- Links two belts in a robot's forearm: one brings the drive in, the other takes it on.
- Datum: the outer face of its bearing seat; outboard is positive.
- Two 688 bearings, 8 x 16 x 5, lie at -5 to 0 and at -25 to -20. Their outer rings rest on shoulders inside the seat. The shaft must hold the pair together.
- Screw heads on the seat stand up to +4, about 32 mm or more from the axis.
- First belt: HTD 3M, 9 mm wide, its middle at +9, from a 20-tooth pulley, reduced 3:1; 53 N at peak.
- Second belt: 144 N at peak, its middle at +29, on a bought 22-tooth pulley of 8 mm bore. The hub starts at +15.5, and one set screw bears at +19.3.
- A cover lies at +38.8.
- Dry and enclosed; 600 a year.

The second belt overhangs the outer bearing, and that settles the material. At the shoulder, 144 N × 29 mm is 4.2 N m, or about 83 MPa in an 8 mm shaft, reversing as it turns. Quenched and tempered 42CrMo4 has ample margin.

The first belt needs 60 teeth for 3:1. That pulley, 56.5 mm across, is turned in one with the shaft, so there is no hub to fit between the belts. A 20 mm boss lifts its disc to +4.2, just over the screw heads.

A 10.4 mm shoulder rests on the outer bearing's inner ring. A groove at the far end takes an E-clip behind the other ring, so the pair is held on the seat's shoulders. The clip, of size 7, is about 14 mm across: flat against the bearing, it would reach over the shield to the outer ring, which stands still, and rub. So a spacer ring, 8 x 10.4 x 0.5, goes between the inner ring and the clip. The groove lies 0.5 mm off the bearing to make room for it, between -26.45 and -25.5, and the shaft ends at -28.5. The ring is a piece of its own, and is asked of the assembly's designer, one for each shaft.

The outer end is 7.98 mm, to slide into the bought pulley, with a 0.8 mm flat for the set screw.

The model, in CadQuery:

```python
"""Intermediate shaft. z = 0 is the face on which the bearing seat is mounted; the seat's outer face, the brief's datum, is at z = 5."""

import math
import cadquery as cq

FIT = 0.02  # off a spigot or shaft that slides into an H7 bore


def evenly(count, start=0):
    return [start + 360 * k / count for k in range(count)]


FLAT = 0.8  # depth of the flat on 8 and 10 mm shafts
BEARING_688_BORE = 8
BELT_PITCH = 3
BELT_LINE = 0.38
GROOVE_WIDE = 2.1
GROOVE_DEEP = 1.3
PULLEY_FACE = 9.6
J6_FIRST_BELT_LARGE = 60


def pitch_radius(teeth):
    return teeth * BELT_PITCH / (2 * math.pi)


LEFT_PAD_Y = 51
INNER_BELT_Y = 65
OUTER_BELT_Y = 85
SEAT_THICK = 5
SEAT_DEEP = 20


def pulley_diameter(teeth):
    return 2 * (pitch_radius(teeth) - BELT_LINE)


def toothed(teeth, low):
    """The outline of a belt pulley at z = low, with a groove on +x."""
    radius, half = pulley_diameter(teeth) / 2, GROOVE_WIDE / 2
    mouth = math.sqrt(radius ** 2 - half ** 2)

    def at(x, y, angle):
        a = math.radians(angle)
        return (x * math.cos(a) - y * math.sin(a), x * math.sin(a) + y * math.cos(a))

    pitch = 360 / teeth
    outline = cq.Workplane("XY", origin=(0, 0, low)).moveTo(mouth, -half)
    for angle in evenly(teeth):
        outline = (
            outline
            .threePointArc(at(radius - GROOVE_DEEP, 0, angle), at(mouth, half, angle))
            .threePointArc(at(radius, 0, angle + pitch / 2), at(mouth, -half, angle + pitch))
        )
    return outline.close()


SHAFT_8, SHOULDER_8, PULLEY_BOSS = BEARING_688_BORE, 10.4, 20
CLIP_SPACER = 0.5  # thickness of the ring that keeps the E-clip off the bearing's outer ring
IDLER_DISC = INNER_BELT_Y - PULLEY_FACE / 2 - LEFT_PAD_Y
IDLER_END = OUTER_BELT_Y + 5 - LEFT_PAD_Y
CLIP_GROOVE = (7, -SEAT_DEEP - CLIP_SPACER - 0.95, -SEAT_DEEP - CLIP_SPACER)

# (diameter, z) of the turned shaft, without the pulley's disc
IDLER_SHAFT = [
    (0, -SEAT_DEEP - CLIP_SPACER - 3),
    (SHAFT_8, -SEAT_DEEP - CLIP_SPACER - 3),
    (SHAFT_8, SEAT_THICK),
    (SHOULDER_8, SEAT_THICK),
    (SHOULDER_8, SEAT_THICK + 0.6),
    (PULLEY_BOSS, SEAT_THICK + 0.6),
    (PULLEY_BOSS, IDLER_DISC),
    (SHOULDER_8, IDLER_DISC),
    (SHOULDER_8, IDLER_DISC + PULLEY_FACE + 1.3),
    (SHAFT_8 - FIT, IDLER_DISC + PULLEY_FACE + 1.3),
    (SHAFT_8 - FIT, IDLER_END),
    (0, IDLER_END),
]
IDLER_FLAT = IDLER_DISC + PULLEY_FACE + 2

shaft = (
    cq.Workplane("XZ")
    .polyline([(d / 2, z) for d, z in IDLER_SHAFT])
    .close()
    .revolve(360, (0, 0, 0), (0, 1, 0))
    .faces("<Z or >Z")
    .edges()
    .chamfer(0.5)
)

pulley = toothed(J6_FIRST_BELT_LARGE, IDLER_DISC).extrude(PULLEY_FACE)
shaft = shaft.union(pulley)

diameter, low, high = CLIP_GROOVE
clip_groove = (
    cq.Workplane("XY", origin=(0, 0, low))
    .circle(diameter / 2 + 3)
    .circle(diameter / 2)
    .extrude(high - low)
)
shaft = shaft.cut(clip_groove)

flat = (
    cq.Workplane("XY", origin=(SHAFT_8 / 2 - FLAT, 0, IDLER_FLAT))
    .box(6 - (SHAFT_8 / 2 - FLAT), 10, IDLER_END - IDLER_FLAT, centered=(False, True, False))
)
shaft = shaft.cut(flat)

result = shaft
```
